This is a robot's hand: it swings on the wrist and carries the last drive and the tool. The bend axis is y, the tool axis x, and they cross at the datum. Sizes in mm.

- Wrist body to straddle: radius 68 about y, from y = −52 to 61, swinging ±125°.
- The wrist's neck, which runs straight back at zero bend: 104 wide and 102 high at x = −80, 108 and 104 at −130, 114 and 112 at −175.
- Bend reducer: face y = −92, pilot Ø170, twelve M8 on Ø198.
- Two bearing sleeves: Ø50, faces y = 78, at x = 0 and 108, reaching 46 inward, each with four M5 on Ø62. The first is in line with the Ø170 pilot within 0.04.
- Spur gears on the sleeves' centres: Ø132 and Ø92, y = 90 to 103, in grease, under a flat cover at y = 111.
- Mitre gears: a pair of Ø48 on the second sleeve's axis and the tool axis, each reaching 32 from where these cross at x = 108, in grease behind the tool reducer.
- Tool reducer: face x = 170, pilot Ø130, 26 deep, twelve M8 on Ø158.
- Load: 165 kg centred at x = 515, and 2,900 N m peak about y.
- Both grease rooms need a way in and out.
- 3,000 a year.

The hand has to grip the wrist from both sides, so it is a fork: two cheeks and a barrel in front. One ductile iron casting keeps all seats in one stiff piece. Its rooms need cores, which sand casting allows.

The cheeks' inner faces stand at y = −58 and 64, which leaves 6 and 3 mm beside the wrist body. The right cheek is a Ø220 ring, 34 mm thick, with 25 mm of iron round the reducer's pilot for its screws. The left one is a shallow box for the spur gears, with 3 mm round their tips and a 12 mm rim for the cover.

The barrel is Ø180 round the Ø130 seat. Behind that it tapers, so that at 125° its cone lies along the wrist's neck, over 2 mm clear. The payload's weight loads its front face with 1,619 N × 0.345 m = 560 N m, and the bend axis with 1,619 N × 0.515 m = 834 N m; the drive's peak there is 2,900 N m. Both cheeks share the forces, but the right one alone bears the torque about y, since the left one turns on a bearing. Where the right cheek meets the barrel it is 31 mm thick and 129 high, and the peak bends it with some 35 MPa; ductile iron yields at about 250.

The bend reducer's pilot and the first sleeve's seat are finished in one set-up, which holds the 0.04 mm. Two threaded ports serve each grease room.

CAD program (CadQuery, mm):

```python
"""Bend housing."""

import math

import cadquery as cq

WAYS = {"+X": (1, 0, 0), "+Y": (0, 1, 0), "-Y": (0, -1, 0), "+Z": (0, 0, 1), "-Z": (0, 0, -1)}
PITCH = {5: 0.8, 8: 1.25, 12: 1.75}
STOCK = 4
DRAFT = 2
DRILL_POINT = 140


def facing(way, x=0, y=0, z=0):
    """A plane through a point that looks along an axis."""
    return cq.Plane((x, y, z), (0, 1, 0) if way[1] == "X" else (1, 0, 0), WAYS[way])


def polar(r, angle, about=(0, 0)):
    return about[0] + r * math.cos(math.radians(angle)), about[1] + r * math.sin(math.radians(angle))


def circle(d, count, start=0):
    return [polar(d / 2, start + 360 * k / count) for k in range(count)]


CHEEK = 58
LEFT_CHEEK = 64
RIGHT_FACE = -92
LEFT_FACE = 111
SLEEVE_Y = 78
BARREL_FRONT = 170
J5_PILOT = 170
J6_PILOT = 130
SLEEVE_D = 50
GEAR_MODULE = 2
CROSS_TEETH = 64
LAY_TEETH = 44
LAY_X = GEAR_MODULE * (CROSS_TEETH + LAY_TEETH) / 2
# Half sections along the barrel: (x, radius)
BARREL = [(76, 0), (76, 14), (126, 84), (140, 90), (BARREL_FRONT, 90), (BARREL_FRONT, 0), (76, 0)]
BARREL_ROOM = [(100, 0), (100, 29), (134, 32), (138, 61), (220, 61), (222, 0), (100, 0)]
DISC_D, COVER_R, COVER_RIM, COVER_T = 220, (81, 61), 12, 3
GASKET_SQUEEZED = 0.8
COVER_SPOTS = [
    *(polar(COVER_R[0] - 6, a) for a in range(80, 281, 50)),
    *(polar(COVER_R[1] - 6, a, (LAY_X, 0)) for a in (-75, 0, 75)),
    *(polar(sum(COVER_R) / 2 - 6, a, (LAY_X / 2, 0)) for a in (-80, 80)),
]
J5_CASE_FACE = facing("-Y", y=RIGHT_FACE)
J6_CASE_FACE = facing("+X", BARREL_FRONT)
COVER_FACE = facing("+Y", y=LEFT_FACE)
SLEEVE_FACES = [facing("+Y", x, SLEEVE_Y) for x in (0, LAY_X)]
SPUR_PLUGS = [facing("+Z", -12, 94, 83), facing("-Z", -12, 94, -83)]
J6_PLUG_PAD = facing("-Y", 125, RIGHT_FACE)


def link(plane, r0, r1, span):
    """The outline round two circles that lie span apart."""
    a = math.degrees(math.acos((r0 - r1) / span))
    return (
        cq.Workplane(plane)
        .moveTo(*polar(r0, a))
        .threePointArc((-r0, 0), polar(r0, -a))
        .lineTo(*polar(r1, -a, (span, 0)))
        .threePointArc((span + r1, 0), polar(r1, a, (span, 0)))
        .close()
    )


def sunk(plane, spots, profile):
    """Tools turned from a half section (radius, height), one at each spot of a plane."""
    tool = cq.Workplane("XZ").polyline(profile).close().revolve(360, (0, 0), (0, 1)).val()
    return cq.Workplane(plane).pushPoints(spots).eachpoint(lambda loc: tool.moved(loc), True)


def bored(plane, d, depth, lead=1):
    r = d / 2
    return sunk(plane, [(0, 0)], [(0, 0), (r + lead, 0), (r, -lead), (r, -depth), (0, -depth)])


def threaded(plane, spots, d, thread, depth=None):
    """Drilled holes; threads stand at their major diameter."""
    depth = depth or thread + math.ceil(2 * PITCH[d])
    drill = (d - PITCH[d]) / 2
    tip = drill / math.tan(math.radians(DRILL_POINT / 2))
    profile = [(0, 0), (d / 2, 0), (d / 2, -thread), (drill, -thread), (drill, -depth), (0, -depth - tip)]
    return sunk(plane, spots, profile)


def tapped(plane, spots, d, length, grip):
    """Threaded holes for bolts whose heads bear grip above the tapped face."""
    return threaded(plane, spots, d, length - grip + math.ceil(1.6 * PITCH[d]))


def boss(plane, d, depth):
    """A cast boss under a machined face."""
    slope = math.tan(math.radians(3))
    return cq.Solid.makeCone(
        d / 2 + (depth + STOCK) * slope, d / 2 + STOCK * slope, depth, plane.origin - plane.zDir * depth, plane.zDir
    )


def pad(x, width, length, depth):
    """A drafted cast pad under the right face."""
    grown = 2 * (depth + STOCK) * math.tan(math.radians(DRAFT))
    base = cq.Sketch().rect(width + grown, length + grown).vertices().fillet(8)
    return cq.Workplane(facing("-Y", x, RIGHT_FACE + depth)).placeSketch(base).extrude(depth, taper=DRAFT)


def bend_housing_skin():
    barrel = cq.Sketch().polygon(BARREL).vertices(cq.selectors.BoxSelector((120, 80, -1), (145, 95, 1))).fillet(10)
    skin = (
        link(facing("-Y", y=-CHEEK), DISC_D / 2 - 2, 56, LAY_X)
        .extrude(-RIGHT_FACE - CHEEK - 3)
        .faces("<Y")
        .edges()
        .fillet(12)
    )
    lay_boss = (
        cq.Workplane("XY", origin=(LAY_X, 0, 0))
        .moveTo(0, -10)
        .lineTo(14, -10)
        .tangentArcPoint((34, 10), relative=False)
        .lineTo(34, LEFT_CHEEK + 5)
        .lineTo(0, LEFT_CHEEK + 5)
        .close()
        .revolve(360, (0, 0), (0, 1))
    )
    skin = (
        skin.union(cq.Workplane(facing("-Y", y=-CHEEK)).circle(DISC_D / 2).extrude(-RIGHT_FACE - CHEEK))
        .union(cq.Workplane("XZ").placeSketch(barrel).revolve(360, (0, 0), (1, 0)))
        .union(lay_boss)
        .union(link(facing("-Y", y=LEFT_FACE), *COVER_R, LAY_X).extrude(LEFT_FACE - LEFT_CHEEK))
    )
    for plane in SPUR_PLUGS:
        skin = skin.union(cq.Workplane(obj=boss(plane, 26, 10)))
    return skin.union(pad(115, 52, 70, 10))


def bend_housing_cores():
    barrel_room = cq.Sketch().polygon(BARREL_ROOM).vertices(cq.selectors.NearestToPointSelector((100, 29, 0))).fillet(8)
    lay_room = (
        cq.Workplane("XY", origin=(LAY_X, 0, 0))
        .moveTo(0, 0)
        .lineTo(19, 0)
        .tangentArcPoint((27, 8), relative=False)
        .lineTo(27, 31)
        .lineTo(21, 33)
        .lineTo(21, 100)
        .lineTo(0, 100)
        .close()
        .revolve(360, (0, 0), (0, 1))
    )
    return [
        cq.Workplane("XZ").placeSketch(barrel_room).revolve(360, (0, 0), (1, 0)),
        lay_room,
        link(facing("+Y", y=SLEEVE_Y + STOCK), *(r - COVER_RIM for r in COVER_R), LAY_X).extrude(50),
        cq.Workplane(facing("+Y", y=-CHEEK)).circle(SLEEVE_D / 2 - STOCK).extrude(CHEEK + 100),
        cq.Workplane(facing("-Y", y=2 - CHEEK)).circle(J5_PILOT / 2 - STOCK).extrude(120 - CHEEK + 2),
    ]


housing = bend_housing_skin()
for core in bend_housing_cores():
    housing = housing.cut(core)

# Seats
housing = housing.cut(bored(J5_CASE_FACE, J5_PILOT, 35))
for plane, depth in zip(SLEEVE_FACES, (SLEEVE_Y - LEFT_CHEEK + 1, 48)):
    housing = housing.cut(cq.Workplane(plane).circle(78 / 2).extrude(STOCK + 1))
    housing = housing.cut(bored(plane, SLEEVE_D, depth))
housing = housing.cut(bored(J6_CASE_FACE, J6_PILOT, 28))

# Threaded holes
housing = housing.cut(tapped(J5_CASE_FACE, circle(198, 12, 15), 8, 45, 32))
housing = housing.cut(tapped(COVER_FACE, COVER_SPOTS, 5, 10, COVER_T + GASKET_SQUEEZED))
for plane in SLEEVE_FACES:
    housing = housing.cut(tapped(plane, circle(62, 4, 45), 5, 12, 5))
housing = housing.cut(tapped(J6_CASE_FACE, circle(158, 12, 15), 8, 25, 12))
for plane in SPUR_PLUGS:
    housing = housing.cut(threaded(plane, [(0, 0)], 12, 21, 25))
housing = housing.cut(threaded(J6_PLUG_PAD, [(0, -20), (0, 20)], 12, 15, 74))

result = housing
```
